Inside a toy robot's forearm a small motor turns a dart drum through four gear stages. Design the rear half of the housing, 60,000 a year. Origin on the drum's axis, in the plane of the lid; z forwards, y up.

- Fixed 2 mm pins at (0, 0), (14.4, −4.1), (6.3, −13.6) and (−6.2, −13.7), all ending at z = −10. Their gears begin at z = 3.9, 0.1, −4.6 and −8.2. In the lid, 2.04 mm seats hold the front ends of the last three pins, the fourth over 5.9 mm.
- Motor at (−14.4, −4.2), front face at z = −10.6, 25 mm long. The can is 20 × 15 mm, with a flat facing the drum's axis. Tags and leads are at the rear.
- Forearm: a rib with a 55 mm bore at z = −3 to −1.8, another from z = −12.45 back with a 50 mm opening, and at the bottom a keyway 4.4 mm wide, from z = −5 to 1, 30 mm deep from the axis. Both ribs reach only 16 mm to each side of the axis.

The drum can stall at 0.27 N m, and the housing must not turn.

The forearm offers a round seat, so the case is a round tub, 54.8 mm across and 12 mm deep. It lies in the 55 mm bore and stops 0.45 mm before the rear rib. A round body would spin at a stall, and so a 4 mm key stands out at the bottom and enters the keyway. At some 28.6 mm radius it takes 0.27 N m / 0.0286 m = 9.4 N.

PA6 carries the greased gears' pins and stands the stall without cracking. Walls are 1.4 mm.

The four gears start at different heights, so each pin has a boss of its own length, 0.3 mm short of its gear. The middle one rises 3.6 mm past the joint. Parallel seats of 2.04 mm keep the first three pins upright. The fourth pin's boss is so short that it holds only 1.5 mm of the pin, and the lid's seat keeps that one upright.

The motor wouldn't fit in 12 mm. A cup behind the tub takes it and passes the rear rib. Its outer corners reach 25.2 mm from the axis, just over the opening's 25 mm, but they lie more than 20 mm to the side, where the rib has ended. Four slim ribs centre the can, and a window in the cup's floor passes tags and leads. Two posts above the gears take the lid's screws.

The part in build123d (millimetres):

```python
"""Launcher case."""

import math
from functools import cache
from build123d import *

def both_sides(corners):
    """A symmetric outline from its half at positive y."""
    return [*corners, *((c[0], -c[1], *c[2:]) for c in corners[::-1] if c[1])]


def oblong(x0, x1, y0, y1, *radius):
    return [(x, y, *radius) for x, y in ((x0, y0), (x1, y0), (x1, y1), (x0, y1))]


WALL = 1.6
CASE_WALL = 1.4
TAPER = 0.012
BORE_TAPER = 0.0095
SEAT_L = 6
PILOT_L = 21.5
PILOT_D = 2.08
CLEAR_D = 2.8
POST_D, WELL_D, WELL_BOSS_D, SPIGOT, SEAT = 5.5, 5.4, 8, 1.5, 3.3  # SEAT: the head, from the parting
MODULE = 0.5
PINION = 10
WHEEL = 40
LAST_WHEEL = 50
PIN_D = 2
END_PLAY = 0.3
MOTOR_D = 20
MOTOR_FLAT = 15
MOTOR_L = 25
MOTOR_TAIL = (10, 2)
TAG_SLOT = (17.4, 5)
FLAT = Plane.XY
TOP = 1
BOTTOM = -1
LAUNCHER_R = 27.4
LAUNCHER_DEPTH = 12
LAUNCHER_TRAIN, LAUNCHER_GEAR_Z, LAUNCHER_SCREWS = (344, 229.4, 180.2, 131), (3.9, 0.1, -4.6, -8.2), [(17.2, 12), (-17.2, 12)]


def on_circle(radius, angle, origin=(0, 0)):
    return (origin[0] + radius * math.cos(math.radians(angle)), origin[1] + radius * math.sin(math.radians(angle)))


def inset(corners, by, axis=False):
    """The outline moved inward; with axis, an edge on x = 0 stays."""
    ring = [Vector(c[0], c[1]) for c in corners]
    turn = math.copysign(1, sum(a.cross(b).Z for a, b in zip(ring, ring[1:] + ring[:1])))
    out = []
    for k, (a, b, c) in enumerate(zip(ring[-1:] + ring, ring, ring[1:] + ring[:1])):
        u, v = (b - a).normalized(), (c - b).normalized()
        du, dv = (0 if axis and not (p.X or q.X) else by * turn for p, q in ((a, b), (b, c)))
        sine = u.cross(v).Z
        p = b + ((v * du - u * dv) / sine if abs(sine) > 1e-6 else Vector(-u.Y, u.X) * du)
        out.append((round(p.X, 12), round(p.Y, 12), *(max(r - math.copysign(1, sine * turn) * by, 0.3) for r in corners[k][2:])))
    return out


def outline(corners, at, high=0):
    """A closed wire through corners (x, y), or (x, y, radius) where one is rounded."""
    ring, runs = [Vector(c[0], c[1], high) for c in corners], []
    for corner, a, b, c in zip(corners, ring[-1:] + ring, ring, ring[1:] + ring[:1]):
        u, v = (a - b).normalized(), (c - b).normalized()
        half, r = math.radians(u.get_angle(v)) / 2, corner[2] if len(corner) > 2 else 0
        reach = min(r / math.tan(half), 0.49 * (a - b).length, 0.49 * (c - b).length)
        runs.append([b + u * reach, b + (u + v).normalized() * reach * (1 - math.sin(half)) / math.cos(half), b + v * reach] if r else [b])
    edges = []
    for run, after in zip(runs, runs[1:] + runs[:1]):
        edges += [Edge.make_three_point_arc(*run)] if len(run) > 1 else []
        edges.append(Edge.make_line(run[-1], after[0]))
    return at * Wire(edges)


def prism(corners, at, z0, z1):
    return Solid.extrude(Face(outline(corners, at, z0)), at.z_dir * (z1 - z0))


def block(x0, x1, y0, y1, z0, z1, at=FLAT):
    return prism(oblong(x0, x1, y0, y1), at, z0, z1)


def tapered(corners, at, levels):
    """A solid through the outline at each level (height, inset); its flat sides are true planes."""
    loft = Solid.make_loft([outline(inset(corners, by), at, high) for high, by in levels], ruled=True)
    return Solid(Shell([Face(face.outer_wire()) if face.geom_type == GeomType.BSPLINE and face.is_planar else face for face in loft.faces()]))


def drawn(corners, at, side, low=-1, high=60, way=1):
    """An outline carried along the draw with draft: it narrows, or with way -1 widens."""
    return tapered(corners, at, [(side * low, 0), (side * high, way * TAPER * (high - low))])


def turned(profile, origin=(0, 0, 0), axis=(0, 0, 1), seam=None):
    """A solid of revolution from corners (radius, height)."""
    seam = Vector(seam) if seam else Plane(origin, z_dir=axis).x_dir
    return Solid.revolve(Face(outline(profile, Plane(origin, seam, seam.cross(Vector(axis))))), 360, Axis(origin, axis))


def about(at, side, spot, profile):
    """A profile turned about the draw; heights count from the spot, which may lie off the parting."""
    return turned(profile, at.from_local_coords((*spot, 0)[:3]), at.z_dir * side, at.x_dir + at.y_dir * 0.6)


def stud(at, side, spot, d, z0, z1, taper=0):
    """A round boss or bore along the draw, d across at z0, that grows by taper towards z1."""
    return about(at, side, spot, [(0, z0), (d / 2, z0), (d / 2 + taper * abs(z1 - z0), z1), (0, z1)])


def above(at, side, height=0):
    return block(-200, 200, -200, 200, side * height, side * 200, at)


def meeting(screw, well_side):
    """Where a screw's well meets its post."""
    return (*screw[:2], -well_side * sum(screw[2:]))


def well(at, side, spot, grow=0, seat=SEAT):
    """The hole that a screw's head goes down."""
    return stud(at, side, meeting(spot, side), WELL_D + 2 * grow, seat - grow, 70, TAPER)


def depth(solid, at, side, spot):
    """How far a solid reaches from a spot along the draw."""
    line = Axis(at.from_local_coords((*spot, 0)[:3]), at.z_dir * side)
    return max((point - line.position).dot(line.direction) for point, _ in solid.find_intersection_points(line))


def half_shell(skin, at, side, wells=(), posts=(), inside=(), outside=(), openings=(), wall=WALL, clamps=False):
    """skin(side, 0) hollowed by skin(side, wall), with the ribs inside it, the plates outside it, its openings, wells for screw heads,
    and posts for their threads. A post's spigot enters the well opposite; with clamps, both stand back and squeeze a lug instead."""
    room, start, mouth = skin(side, wall), lambda spot: SPIGOT if clamps else 0 if spot[2] else -2, SPIGOT if clamps else -SPIGOT
    well_ends, post_ends = [meeting(screw, side) for screw in wells], [meeting(screw, -side) for screw in posts]
    bosses = [stud(at, side, spot, d, start(spot), 60, TAPER) for spots, d in ((well_ends, WELL_BOSS_D), (post_ends, POST_D)) for spot in spots]
    proud = [stud(at, side, spot, WELL_BOSS_D, 0, abs(spot[2]), TAPER) for spot in well_ends if spot[2]]
    holes = [well(at, side, screw).fuse(stud(at, side, spot, CLEAR_D, -1, SEAT + 1)) for screw, spot in zip(wells, well_ends)]
    if not clamps:
        proud += [stud(at, side, spot, POST_D - 0.1, 0.5, mouth) for spot in post_ends]
        holes = [hole.fuse(stud(at, side, spot, POST_D + 0.1, -1, SPIGOT)) for hole, spot in zip(holes, well_ends)]
    holes += [stud(at, side, spot, PILOT_D, mouth - 0.5, min(depth(room, at, side, spot) - 0.5, mouth + PILOT_L), -BORE_TAPER) for spot in post_ends]
    shell = (skin(side, 0).fuse(*outside) & above(at, side)).cut(room.cut(*inside, *bosses))
    return shell.fuse(*proud).cut(*holes, *openings)


def meshed(angle, count, other, way):
    """The angle of a gear of other teeth that lies that way from one of count teeth at angle."""
    return way + 180 + 180 / other - (angle - way) * count / other


def train(wheel, ways):
    """Each shaft's place and angle, from the last wheel back along ways."""
    shafts = [((0, 0), 0)]
    for way in ways:
        spot, angle = shafts[-1]
        shafts.append((on_circle(MODULE * (wheel + PINION) / 2, way, spot), meshed(angle, wheel, PINION, way)))
        wheel = WHEEL
    return shafts


def pin_boss(side, spot, gear_face, d=3.6):
    """The boss in a gear case that reaches a gear's face."""
    return stud(FLAT, side, spot, d, side * gear_face + END_PLAY, 16, TAPER)


def pin_seat(side, spot, floor, d=PIN_D + 0.04):
    """A bore that is parallel from its floor, and so holds a pin upright."""
    return about(FLAT, side, spot, [(0, floor), (d / 2, floor), (d / 2, floor - SEAT_L), (d / 2 + 12 * BORE_TAPER, floor - SEAT_L - 12), (0, floor - SEAT_L - 12)])


def motor_outline(spot, angle, grow):
    """A motor's seat from behind, its long way at angle."""
    corners = inset(both_sides([(10.4, 0.01, 8), (9.7, 3.9, 8), (6.9, 7.5, 1), (-6.9, 7.5, 1), (-9.7, 3.9, 8), (-10.4, 0.01, 8)])[1:6] + [(-9.7, -3.9,
            8), (-6.9, -7.5, 1), (6.9, -7.5, 1), (9.7, -3.9, 8), (10.4, 0, 8)], -grow)
    return [(*on_circle(math.hypot(x, y), math.degrees(math.atan2(y, x)) + angle, spot), r) for x, y, r in corners]


def motor_cup(spot, angle, face, wall):
    return tapered(motor_outline(spot, angle, CASE_WALL + 0.1), FLAT, [(-3 + wall / 4, wall - 0.3), (face - MOTOR_L - CASE_WALL + wall, wall)])


def motor_ribs(spot, angle, face):
    """Four crush ribs with parallel crests hold the can on its axis from end to end."""
    at, low = Plane((*spot, 0), (*on_circle(1, angle), 0), (0, 0, 1)), face - MOTOR_L - 0.5
    ring = lambda r, back, high, crest: Wire.make_polygon([(r, -crest / 2, high), (back, -0.8 - crest, high), (back, 0.8 + crest, high),
                                                           (r, crest / 2, high)])
    one = lambda r: Solid.make_loft([ring(r, r + 1.7, low, 0.7), ring(r, r + 1.45, face - 1, 0.25), ring(r + 0.4, r + 1.44, face, 0.24)], ruled=True)
    return [at * one((MOTOR_FLAT if k % 2 else MOTOR_D) / 2 + 0.01).rotate(Axis.Z, 90 * k) for k in range(4)]


def tag_window(spot, angle, face):
    """The opening in a cup's floor for the motor's rear boss, tags, capacitor and leads."""
    at, (long, wide) = Plane((*spot, face - MOTOR_L), (*on_circle(1, angle), 0), (0, 0, 1)), TAG_SLOT
    return stud(at, BOTTOM, (0, 0), MOTOR_TAIL[0] + 0.1, -1, 4).fuse(prism(oblong(-long / 2, long / 2, -wide / 2, wide / 2, 1), at, -4, 1))


LAUNCHER_SHAFTS = train(LAST_WHEEL, LAUNCHER_TRAIN)
LAUNCHER_MOTOR = LAUNCHER_SHAFTS[-1][0]
LAUNCHER_MOTOR_ANGLE = math.degrees(math.atan2(LAUNCHER_MOTOR[1], LAUNCHER_MOTOR[0])) + 90
LAUNCHER_FLOOR = LAUNCHER_DEPTH - CASE_WALL


@cache
def launcher_skin(side, wall):
    case = stud(FLAT, side, (0, 0), 2 * (LAUNCHER_R - wall), -0.3 - wall / 4, LAUNCHER_DEPTH - wall, -TAPER)
    return case if side == TOP else case.fuse(motor_cup(LAUNCHER_MOTOR, LAUNCHER_MOTOR_ANGLE, -LAUNCHER_FLOOR, wall))


def launcher_half(side, faces, extra=(), **screws):
    spots = [spot for spot, _ in LAUNCHER_SHAFTS[1:4]]
    return half_shell(launcher_skin, FLAT, side, inside=[*(pin_boss(side, spot, face) for spot, face in zip(spots, faces)), *extra],
                      openings=[pin_seat(side, spot, 10.1) for spot in spots], wall=CASE_WALL, **screws)


motor = (LAUNCHER_MOTOR, LAUNCHER_MOTOR_ANGLE, -LAUNCHER_FLOOR)
with BuildPart() as part:
    add(launcher_half(BOTTOM, LAUNCHER_GEAR_Z[1:], motor_ribs(*motor), posts=LAUNCHER_SCREWS))
    for spot, face in zip(((0, 0), LAUNCHER_SHAFTS[1][0]), LAUNCHER_GEAR_Z):
        add(pin_boss(BOTTOM, spot, face) & above(FLAT, TOP, -LAUNCHER_FLOOR - 0.5))
        add(pin_seat(BOTTOM, spot, 10.1), mode=Mode.SUBTRACT)
    add(drawn(oblong(-2, 2, -LAUNCHER_R - 2.4, -LAUNCHER_R + 0.7), FLAT, BOTTOM, 0, 4.5))  # its key in the forearm
    add(tag_window(*motor), mode=Mode.SUBTRACT)

result = part.part
```
